A tie bar swings the three blades of an indoor switch together, and a pair of brackets, one on each face of a blade, must join blade and bar; that makes 18,000 brackets a year. Taking the bar's axis as datum, the blade's centre line runs 30 mm behind it, with two 4.1 mm holes 15 mm apart along the blade, which is 4.76 x 25.4 mm. The bar wears a plastic sleeve 13 mm across, with a flange 20 mm across and as thick as the blade, which must stay captive between the two brackets. Each pair transmits up to 257 N, and because the brackets are live and the sleeve opens 27 mm from the blade's middle plane, at least 14 mm of sleeve surface must remain uncovered.

The bracket links a live blade to a plastic sleeve, so it must hold without biting into the plastic. It is blanked from 1.9 mm DC01 and tumbled, since a burr would cut the sleeve.

A drawn collar stands 2.5 mm proud around the 13.2 mm hole and makes the bearing 4.4 mm long. Half of the 257 N then presses with 129/(13 x 4.4) = 2.3 MPa; the bare sheet edge would press with 5.2 MPa. With the collar facing away from the blade, live metal ends 6.8 mm from the blade's middle plane, which leaves 20 mm of sleeve surface.

The hole is smaller than the 20 mm flange, so a pair of lugs traps the sleeve. The plate is 28 mm wide and rounded about the hole. Two 4.1 mm holes take rivets through the blade, and having two of them stops the lug from pivoting. One symmetrical shape serves both faces.

The model, in FreeCAD:

```python
"""Lug."""

import math

import FreeCAD as App
import Part
from FreeCAD import Vector

SNUG = 0.1
PLAY = 0.2
MID_ROW = 203
POST_Y = 20.5
LUG_W, LUG_T, LUG_HEEL, LUG_RIVETS, LUG_COLLAR = 28, 1.9, 7, 15, 2.5
RIVET_D = 4
SLEEVE_D = 13
HINGE = Vector(102, MID_ROW + POST_Y, 0)
TIE = Vector(132, 270, 0)

reach = TIE.x - HINGE.x
end = -(reach + LUG_HEEL)
half = LUG_W / 2
corner = 5
bend = corner * (1 - math.sqrt(0.5))

outline = Part.Wire([
    Part.Arc(Vector(0, -half, 0), Vector(half, 0, 0), Vector(0, half, 0)).toShape(),
    Part.LineSegment(Vector(0, half, 0), Vector(end + corner, half, 0)).toShape(),
    Part.Arc(
        Vector(end + corner, half, 0),
        Vector(end + bend, half - bend, 0),
        Vector(end, half - corner, 0),
    ).toShape(),
    Part.LineSegment(Vector(end, half - corner, 0), Vector(end, corner - half, 0)).toShape(),
    Part.Arc(
        Vector(end, corner - half, 0),
        Vector(end + bend, bend - half, 0),
        Vector(end + corner, -half, 0),
    ).toShape(),
    Part.LineSegment(Vector(end + corner, -half, 0), Vector(0, -half, 0)).toShape(),
])
p = Part.Face(outline).extrude(Vector(0, 0, LUG_T))
p = p.fuse(Part.makeCylinder((SLEEVE_D + PLAY + LUG_T) / 2, LUG_T + LUG_COLLAR))
p = p.removeSplitter()

p = p.cut(Part.makeCylinder((SLEEVE_D + PLAY) / 2, LUG_T + LUG_COLLAR + 2, Vector(0, 0, -1)))
for y in (-LUG_RIVETS / 2, LUG_RIVETS / 2):
    p = p.cut(Part.makeCylinder((RIVET_D + SNUG) / 2, LUG_T + 2, Vector(-reach, y, -1)))

result = p
Part.show(result)
```
